Four posts hold a robot's electronics deck above its base plate. Measured from the base plate's top, on the post's axis:

- The deck's underside lies at 114 mm.
- An M4 screw comes up through the base plate and reaches 8 mm into the post. Another comes down through the deck and reaches 6 mm in.
- A rib of the outer shell stands beside the post, its edge 5.5 mm from the axis. It may lean on the post when the shell is knocked, but mustn't touch it at rest.
- A hand may slap the deck with 150 N. Assume that one post takes it all.
- Dry indoor use; 40 posts a year.

The load is small, so the screws and the rib settle the section. Hexagon bar in 6061 aluminium, 10 mm across flats, leaves 3 mm of metal beside an M4 thread. With a flat toward the rib, the gap is 0.5 mm: clear at rest, and quickly closed when the shell is pushed in. A spanner can hold the flats while the screws are tightened.

Bar is sawn, then faced to 114 mm and drilled and tapped at each end. Both threads are 10 mm deep, with the core hole running on for the tap, so either end can go down.

150 N on about 74 mm² at the thread is 2 MPa.

The model, in CadQuery:

```python
"""Pillar."""

import math

import cadquery as cq

SHELL_TOP = 138
BASE_Z = 20
BASE_T = 4
BASE_TOP = BASE_Z + BASE_T
PILLAR_AF = 10
PILLAR_THREAD = 10
PILLAR_L = SHELL_TOP - BASE_TOP
PITCH = {2: 0.4, 2.5: 0.45, 3: 0.5, 4: 0.7, 5: 0.8, 6: 1}


def drill_depth(d, depth):
    return depth + 4 * PITCH[d]


def tapped(body, face, d, depth):
    """A blind metric thread, with its core hole running on below it."""
    return (
        body.faces(face).workplane().hole(d, depth)
        .faces(face).workplane().hole(d - PITCH[d], drill_depth(d, depth))
    )


pillar = (
    cq.Workplane("XY")
    .polygon(6, PILLAR_AF / math.cos(math.pi / 6))
    .extrude(PILLAR_L)
)
for end in (">Z", "<Z"):
    pillar = tapped(pillar, end, 4, PILLAR_THREAD)

result = pillar
```
